- Links a sliding carrier in a robot's forearm to the tool's yoke, and so bends the wrist.
- Datum: the centre of the lower ball joint. The upper one is 68 mm above it.
- Each joint is a bought spherical bearing, whose outer race is 19 mm in diameter and 5 mm wide. The races are pressed in, with their axes parallel.
- On one side, the carrier and the yoke have faces 9 mm from the joints' middle plane.
- Force along the part: up to 1,300 N while the arm holds its full load, and 2,510 N before the motor's brake slips. It pushes and pulls.
- It swings up to 12° each way, inside a closed rubber bellows. The yoke tips 30° sideways each way, so its face stands up to 34° out of parallel with the part.
- Yearly need: 100.

Both joints lie in one plane and the force passes through their centres, so a flat bar with two eyes is enough. It is 5 mm thick, the width of the races. When the yoke's face stands at 34°, the lower eye reaches 2.5 × cos 34° + 11.5 × sin 34° = 8.5 mm toward it. That is only 0.5 mm inside the 9 mm, so the eyes must not grow.

The eyes are 23 mm across and leave 2 mm round each race. At 2,510 N the two walls carry 2,510 / (2 × 2 × 5) = 125 MPa, which 7075-T6 takes easily. The bores are 18.96 mm, so the races hold by their press fit.

Between the eyes the bar needs less width and narrows to 10 mm. There it bears 50 MPa. Its buckling load over 68 mm is about 15 kN, six times the largest push. Wide hollow curves lead from the eyes into the waist and can be milled with an ordinary cutter.

I mill outline and bores from plate in one holding, which keeps the 68 mm true.

CAD program (CadQuery, mm):

```python
"""Push rod. Along z, from the lower ball at the origin."""

import math
import cadquery as cq

ROD_LENGTH = 68
ROD_THICK = 5
RACE_D = 19
RACE_SEAT = RACE_D - 0.04

eye = RACE_D / 2 + 2
hollow = 12
hollow_y, hollow_z = 17, 18
waist = hollow_y - hollow

# The flank's straight touches the eye at (eye_y, eye_z) and the hollow at (neck_y, neck_z)
angle = math.atan2(hollow_z, hollow_y) - math.acos((eye + hollow) / math.hypot(hollow_y, hollow_z))
eye_y, eye_z = eye * math.cos(angle), eye * math.sin(angle)
neck_y, neck_z = hollow_y - hollow * math.cos(angle), hollow_z - hollow * math.sin(angle)

link = (
    cq.Workplane("YZ")
    .workplane(offset=-ROD_THICK / 2)
    .moveTo(eye_y, eye_z)
    .lineTo(neck_y, neck_z)
    .tangentArcPoint((waist, hollow_z), relative=False)
    .lineTo(waist, ROD_LENGTH - hollow_z)
    .tangentArcPoint((neck_y, ROD_LENGTH - neck_z), relative=False)
    .lineTo(eye_y, ROD_LENGTH - eye_z)
    .threePointArc((0, ROD_LENGTH + eye), (-eye_y, ROD_LENGTH - eye_z))
    .lineTo(-neck_y, ROD_LENGTH - neck_z)
    .tangentArcPoint((-waist, ROD_LENGTH - hollow_z), relative=False)
    .lineTo(-waist, hollow_z)
    .tangentArcPoint((-neck_y, neck_z), relative=False)
    .lineTo(-eye_y, eye_z)
    .threePointArc((0, -eye), (eye_y, eye_z))
    .close()
    .extrude(ROD_THICK)
)

races = (
    cq.Workplane("YZ")
    .workplane(offset=-ROD_THICK / 2)
    .pushPoints([(0, 0), (0, ROD_LENGTH)])
    .circle(RACE_SEAT / 2)
    .extrude(ROD_THICK)
)

result = link.cut(races)
```
